The turntable of our bench instrument runs on a vertical spindle. We need the part that holds its two bearings above the base plate.

Heights are from the base's top face. The bearings, 17 x 35 x 10 mm, lie one on the other, with the upper face at 40.65 mm. A drive plate with a 31 mm bore lies at that level. Base and drive plate each have four 4.5 mm holes on a 46 mm circle; the base is 6.35 mm thick. Below them a nut, 21 mm across flats, is tightened from underneath before assembly to the base. A motor begins 68 mm from the axis.

The comb presses on the table with 25 N, 92 mm off the axis. Table and load weigh 3 kg, shocks reach 20 g, and foam stops the table tipping. The place is dry, with moving air. Plan for 1,000 a year.

Both bearings must share one axis, or the table binds. They therefore sit in a single 35 mm seat, 20 mm deep, turned in the same chucking as the bore below it. The part is a round body of 6061-T6, 40.65 mm high, which sets the drive plate at its level.

Below the seat the bore narrows to 33 mm. That leaves a 1 mm ledge under the lower bearing's outer ring, and the drive plate closes the seat from above. A downward shock gives 3 kg x 196 m/s² = 590 N on π/4 x (35² - 33²) = 107 mm², or 5.5 MPa. The nut measures 24.2 mm across corners, so the bore leaves 4.4 mm round it for a socket.

Each end has four M4 threads, 10 mm deep, on the 46 mm circle. The outside diameter of 56 mm leaves 3 mm of metal outside each thread, and 3.5 mm between thread and bearing seat.

The part in build123d (millimetres):

```python
"""Housing."""

from math import radians, sin
from build123d import *

def grid(xs, ys):
    return [(x, y) for x in xs for y in ys]


def pattern(dx, dy, x=0, y=0):
    return grid((x - dx / 2, x + dx / 2), (y - dy / 2, y + dy / 2))


def cross_on(d):
    return pattern(d * sin(radians(45)), d * sin(radians(45)))


FOOT_H = 12
BASE_T = 6.35
FLOOR = FOOT_H + BASE_T
HOUSING_D, HOUSING_TOP, HOUSING_BORE, HOUSING_SCREWS, BEARING = 56, 59, 33, cross_on(46), (17, 35, 10)  # shifted under the comb before its screws are tightened


def drill(places, d, depth=None):
    with Locations(*places):
        Hole(d / 2, depth)


def turned(*profile):
    """A round body from its corners (radius, z)."""
    with BuildPart() as body:
        with BuildSketch(Plane.XZ):
            with BuildLine():
                Polyline(*profile, close=True)
            make_face()
        revolve(axis=Axis.Z)
    return body.part


HOUSING_H = HOUSING_TOP - FLOOR
HOUSING = [(HOUSING_BORE / 2, 0), (HOUSING_D / 2, 0), (HOUSING_D / 2, HOUSING_H), (BEARING[1] / 2, HOUSING_H), (BEARING[1] / 2, HOUSING_H - 2 * BEARING[2]), (HOUSING_BORE / 2, HOUSING_H - 2 * BEARING[2])]

with BuildPart() as housing:
    add(turned(*HOUSING))
    drill([(*p, z) for p in HOUSING_SCREWS for z in (0, HOUSING_H)], 4, 10)

result = housing.part
```
